- Carries two circuit boards and a safety relay above two rows of motor drivers, inside a crawler's body.
- Datum: body centre, x left, y back, mm.
- Four M4 posts below, at x = ±99, y = −9 and 19.
- Boards on top, on 10 mm clinched M3 standoffs: x = −88, 12, 88 at y = −22 and 32; x = ±48 at y = 49 and 111.
- Relay underneath, 0.18 kg, with M3 screws from below at x = ±61, y = 31.
- The drivers' plugs must be reached from above. The front ones end at y = −30. The rear ones start at y = 39, and lie outside x = ±59.5.
- Everything goes in through a floor window 218 wide and 182 long, from y = −86 to 96.
- The body tilts to any angle. 60 a year.

The plugs draw the outline. In front the tray is 212 mm wide, from y = −28 to 38, which stays 2 mm behind the front plugs, 1 mm before the rear ones (0.6 mm at the 4 mm fillets beside the tongue), and passes the window with 3 mm on each side. Behind that a tongue 114 mm wide runs between the rear plugs to y = 117 and carries the second board. It ends 21 mm behind the window's rear edge, so the tray goes in 28 mm further forward and slides back once it is above the floor.

It is a flat sheet, laser cut from 5052, with no bends. I take 3 mm, because the relay's M3 screws are tapped straight into it and get six turns, so nobody has to hold nuts above it. The standoffs are clinched into 4.2 mm holes, which keeps the top free of loose parts when a board is changed.

All four posts stand in the wide part, so the tongue overhangs by 98 mm. With a 0.18 kg relay and a light board that is harmless at any tilt.

The model, in build123d:

```python
"""Tray."""

from functools import cache
from build123d import *

PITCH = {3: 0.5, 4: 0.7, 5: 0.8, 6: 1, 8: 1.25, 12: 1.75, 16: 2}  # ISO 261, coarse
CLEARANCE = {3: 3.4, 4: 4.5, 5: 5.5, 6: 6.6, 8: 9, 16: 17.5}  # ISO 273, medium
COUNTERBORE = {4: 8, 5: 10, 6: 11, 8: 15}
TRAY_WIDTH = 212
TRAY_TONGUE = 114
TRAY_Y = (-28, 38, 117)
TRAY_T = 3
TRAY_POSTS = [(x, y) for x in (-99, 99) for y in (-9, 19)]
RELAY_AT = (0, 61)
RELAY_HOLES = 122
RELAY_LUG_Y = -30
STANDOFF_D = 4.2
FUSE_BOARD_AT = (0, 5)
FUSE_BOARD_HOLES = [(x, y) for x in (-88, 12, 88) for y in (-27, 27)]
CONTROLLER_AT = (0, 80)
CONTROLLER_HOLES = [(x, y) for x in (-48, 48) for y in (-31, 31)]
LEFT = (1, 0, 0)
REAR = (0, 1, 0)
DOWN = (0, 0, -1)
HANGING = (Align.CENTER, Align.CENTER, Align.MAX)


def facing(way, station, points):
    """Places on a face that looks this way; points give the other two coordinates, in x, y, z order."""
    axis = [abs(v) for v in way].index(1)
    return [Plane((*p[:axis], station, *p[axis:]), REAR if axis == 0 else LEFT, way).location for p in points]


def drill(places, d, depth):
    with Locations(*places):
        Cylinder(d / 2, depth, align=HANGING, mode=Mode.SUBTRACT)


def tap(places, size, depth, blind=True):
    """A tapped hole; a blind one is drilled three pitches deeper."""
    drill(places, size, depth)
    if blind:
        drill(places, size - PITCH[size], depth + 3 * PITCH[size])


def screw_hole(places, size, depth, sink=0):
    """A clearance hole, counterbored if it has a sink."""
    drill(places, CLEARANCE[size], depth)
    if sink:
        drill(places, COUNTERBORE[size], sink)


def both(size):
    return -size / 2, size / 2


def round_corners(sketch, radii):
    """Fillets the sketch's corner nearest to each point."""
    for point, radius in radii:
        fillet(sketch.vertices().sort_by_distance((*point, 0))[0], radius)


def outline(plane, points):
    """A polygon; a third number rounds that corner."""
    with BuildSketch(plane) as shape:
        Polygon(*[p[:2] for p in points], align=None)
        round_corners(shape, [(p[:2], p[2]) for p in points if len(p) > 2])
    return shape.sketch


def board_posts():
    return [(at[0] + x, at[1] + y) for at, holes in ((FUSE_BOARD_AT, FUSE_BOARD_HOLES), (CONTROLLER_AT, CONTROLLER_HOLES)) for x, y in holes]


def relay_screws():
    return [(RELAY_AT[0] + s, RELAY_AT[1] + RELAY_LUG_Y) for s in both(RELAY_HOLES)]


@cache
def make_tray():
    """Carries the two boards and the safety relay, and leaves the drivers' plugs open from above; z = 0 is its underside."""
    front, shoulder, rear = TRAY_Y
    half = [(TRAY_WIDTH / 2, front, 4), (TRAY_WIDTH / 2, shoulder, 4), (TRAY_TONGUE / 2, shoulder, 4), (TRAY_TONGUE / 2, rear, 4)]
    with BuildPart() as tray:
        extrude(outline(Plane.XY, half + [(-p[0], *p[1:]) for p in half[::-1]]), TRAY_T)
        screw_hole(facing(DOWN, 0, TRAY_POSTS), 4, TRAY_T)
        tap(facing(DOWN, 0, relay_screws()), 3, TRAY_T, blind=False)
        drill(facing(DOWN, 0, board_posts()), STANDOFF_D, TRAY_T)
    return tray.part


result = make_tray()
```
